Please design the cover over the service opening in a robot's lower arm. Behind it runs the cable harness, and fitters take it off to reach two clips.

Datum is the shoulder axis, x=0, z=0, with z up the arm. The cover lies on a flat milled pad whose outline has its corners near (−102, 180), (0, 202), (−10, 262), (−4, 388), (8, 438), (−93, 468) and (−105, 380), with a gentle sweep along both long sides. M6 threads are at (−85, 447), (−7, 421), (−13, 219) and (−92, 202). The opening is about 63 mm wide and 141 mm high, from z=250 to z=392. Behind it the harness stays 15 mm or more below the pad's face, but near the cover's top edge its sleeve comes within 2 mm, and near the bottom edge within about 5 mm. At both ends the cover also bridges the openings through which the sleeves pass: there, over a width of up to 63 mm, the last 30 mm or so of the cover has no pad under it.

Expect weld spatter, and now and then someone leaning on it with 200 N. 3,000 a year.

The pad is flat and the harness stays below it, so the cover needs no depth: a flat sheet, laser-cut from 2.5 mm DC01 and painted. Steel stands up to spatter, and a flat blank needs no tool of its own.

It is amply stiff for the hand that leans on it. Taken as a plate supported round the 63 x 141 mm opening, with 200 N in the middle, it sinks 0.18 x 200 x 63² / (210,000 x 2.5³) = 0.04 mm. It gives most at its top edge, which crosses the sleeve's opening unsupported. There a strip 30 mm wide, taken alone as a beam over 63 mm, sinks 200 x 63³ / (48 x 210,000 x 30 x 2.5³ / 12) = 0.13 mm, and the sleeve is 2 mm away.

The outline follows the pad's edge, with 14 mm radii at the four end corners and sweeps of 200 to 300 mm along the sides, so no corner stands out to catch a cable. Four 6.6 mm holes leave the M6 screws 0.3 mm of play all round, enough to line the edge up by eye.

The model, in build123d:

```python
"""Harness plate."""

import math
from typing import NamedTuple
from build123d import *

CENTRE = (0, 0)
DRILL_POINT = 140
PITCH = {3: 0.5, 4: 0.7, 5: 0.8, 6: 1, 8: 1.25, 10: 1.5, 16: 2}
CLEARANCE = {3: 3.4, 4: 4.5, 5: 5.5, 6: 6.6, 8: 9, 10: 11, 16: 18}
COUNTERBORE = {3: 6.5, 4: 8, 5: 10, 6: 11, 8: 14.5, 10: 17.5, 16: 33}
WASHER = {6: (11, 1.6), 10: (18, 2)}  # outside and thickness of the hardened captive washers, ISO 10644 small series
SIDES = {"+Z": Plane.XY, "-Z": Plane((0, 0, 0), (1, 0, 0), (0, 0, -1)),
         "-Y": Plane.XZ, "+Y": Plane((0, 0, 0), (1, 0, 0), (0, 1, 0)),
         "+X": Plane.YZ, "-X": Plane((0, 0, 0), (0, 1, 0), (-1, 0, 0))}
STANDING = (Align.CENTER, Align.CENTER, Align.MIN)


def way(side):
    return 1 if side[0] == "+" else -1


def spot(side, point, level):
    """A point in space from its level along the side's axis and its other two coordinates, in the order x, y, z."""
    a, b = point
    return Vector({"X": (level, a, b), "Y": (a, level, b), "Z": (a, b, level)}[side[-1]])


def on(side, point, level, turn=0):
    """The place of a part whose own z looks toward that side."""
    return Pos(spot(side, point, level)) * SIDES[side].location * Rot(0, 0, turn)


def bends(corners, inset=0):
    """Start, middle, end and signed radius of each corner (a, b, radius) of an outline that runs anticlockwise."""
    points, found = [Vector(a, b) for a, b, _ in corners], []
    for k, (_, _, radius) in enumerate(corners):
        into = (points[k] - points[k - 1]).normalized()
        out = (points[(k + 1) % len(points)] - points[k]).normalized()
        turn = math.atan2(into.cross(out).Z, into.dot(out))
        hand = math.copysign(1, turn)
        inward = Vector(-into.Y - out.Y, into.X + out.X).normalized()
        corner = points[k] + inward * (inset / math.cos(turn / 2))
        radius = max(radius - hand * inset, min(radius, 2))
        leg, sag = radius * math.tan(abs(turn) / 2), radius * (1 / math.cos(turn / 2) - 1)
        found.append((*((p.X, p.Y) for p in (corner - into * leg, corner + inward * (hand * sag), corner + out * leg)),
                      hand * radius))
    return found


def outline(side, corners, level, inset=0):
    """The face inside an outline of straights and arcs."""
    arcs = [[spot(side, p, level) for p in bend[:3]] for bend in bends(corners, inset)]
    edges = []
    for before, arc in zip(arcs[-1:] + arcs, arcs):
        edges.append(Edge.make_line(before[2], arc[0]))
        if (arc[2] - arc[0]).length > 1e-6:
            edges.append(Edge.make_three_point_arc(*arc))
    return Face(Wire(edges))


def turned(side, profile, centre=CENTRE):
    """A profile of (radius, level) or (radius, level, fillet) revolved about the side's axis."""
    axis = spot(side, CENTRE, 1)
    across = spot(side, (1, 0), 0)
    plane = Plane(spot(side, centre, 0), across, across.cross(axis))
    with BuildPart() as part:
        revolve(plane * outline("Z", [(*p, 0)[:3] for p in profile], 0), Axis(plane.origin, axis))
    return part.part


class Holes(NamedTuple):
    """Holes whose full diameter runs from top to floor. kind: drill, flat (counterbore, spot face), cone, ream, jig ream or tap."""
    name: str
    side: str
    points: list
    d: float
    top: float
    floor: float
    kind: str = "drill"
    fine: float = 0  # the pitch, if not the coarse one

    @property
    def pitch(self):
        return self.fine or PITCH[self.d]

    @property
    def pilot(self):
        """The drill's diameter, and how far past the floor its full diameter goes."""
        if self.kind == "tap":
            return round(self.d - self.pitch, 2), 3 * self.pitch
        return (self.d - 0.3, int(self.kind == "ream")) if "ream" in self.kind else (self.d, 0)

    @property
    def point(self):
        return 0 if self.kind == "flat" else self.pilot[0] / 2 / math.tan(math.radians(DRILL_POINT / 2))

    def solids(self):
        (drill, past), down = self.pilot, -way(self.side)
        profile = [(0, self.top), (self.d / 2, self.top), (self.d / 2, self.floor)]
        if past:
            profile += [(drill / 2, self.floor), (drill / 2, self.floor + down * past)]
        profile.append((0, self.floor + down * (past + self.point)))
        hole = turned(self.side, [*profile[:2], (0, self.floor)] if self.kind == "cone" else profile)
        return [Pos(spot(self.side, p, 0)) * hole for p in self.points]


class Screws(NamedTuple):
    """Socket screws whose heads look toward side and bear at seat; their thread starts at face."""
    name: str
    size: int
    length: int
    side: str
    points: list
    seat: float
    face: float
    kind: str = "Screw"  # or Washer screw, or Countersunk screw

    @property
    def piece(self):
        return f"{self.kind} M{self.size}x{self.length}"

    @property
    def washer(self):
        return WASHER[self.size] if self.kind == "Washer screw" else (0, 0)

    @property
    def tip(self):
        return self.seat - way(self.side) * (self.length - self.washer[1])

    def tapped(self, floor=None):
        floor = self.tip - way(self.side) * 2.5 * PITCH[self.size] if floor is None else floor
        return Holes(f"{self.name} threads", self.side, self.points, self.size, self.face, floor, "tap")

    def cleared(self, top=None):
        top = self.seat if top is None else top
        return Holes(f"{self.name} screw holes", self.side, self.points, CLEARANCE[self.size], top,
                     self.face - way(self.side) * 0.5)

    def cleared_from_behind(self):
        side = "+-"[way(self.side) > 0] + self.side[1]
        return Holes(f"{self.name} screw holes", side, self.points, CLEARANCE[self.size], self.face,
                     self.seat + way(self.side) * 0.5)

    def sunk(self, top):
        d = max(COUNTERBORE[self.size], self.washer[0] + 1)
        return Holes(f"{self.name} counterbores", self.side, self.points, d, top, self.seat, "flat")

    def faced(self, d):
        return Holes(f"{self.name} pads", self.side, self.points, d, self.face + 4 * way(self.side), self.face, "flat")

    def places(self):
        return [on(self.side, p, self.seat) for p in self.points]


def machine(cuts):
    """Takes the features out of the part that is being built, one after the other."""
    for cut in cuts:
        add(cut.solids(), mode=Mode.SUBTRACT, clean=False)


PLATE = 2.5
HARNESS_FACE = -126
HARNESS_PLATE = [(-102, 180, 14), (0, 202, 14), (-10, 262, 200), (-4, 388, 200), (8, 438, 14), (-93, 468, 14), (-105, 380, 300)]
HARNESS_SCREWS = Screws("harness plate", 6, 16, "-Y", [(-85, 447), (-7, 421), (-13, 219), (-92, 202)], HARNESS_FACE - PLATE,
                        HARNESS_FACE, "Washer screw")


class Sheet(NamedTuple):
    """A flat piece that lies on level and is thickness high toward side."""
    side: str
    corners: list
    level: float
    thickness: float
    holes: list = []  # (point, diameter)
    windows: list = []
    drilled: list = []


def holes_for(*groups):
    return [(p, CLEARANCE[group.size]) for group in groups for p in group.points]


ARM_PLATE = Sheet("-Y", HARNESS_PLATE, HARNESS_FACE, PLATE, holes_for(HARNESS_SCREWS))
sheet = ARM_PLATE

up = spot(sheet.side, CENTRE, way(sheet.side))
with BuildPart() as piece:
    extrude(outline(sheet.side, sheet.corners, sheet.level), amount=sheet.thickness, dir=up)
    for window in sheet.windows:
        extrude(outline(sheet.side, window, sheet.level), amount=sheet.thickness, dir=up, mode=Mode.SUBTRACT)
    for point, diameter in sheet.holes:
        with Locations(on(sheet.side, point, sheet.level)):
            Cylinder(diameter / 2, sheet.thickness, align=STANDING, mode=Mode.SUBTRACT)
    machine(sheet.drilled)

result = piece.part
```
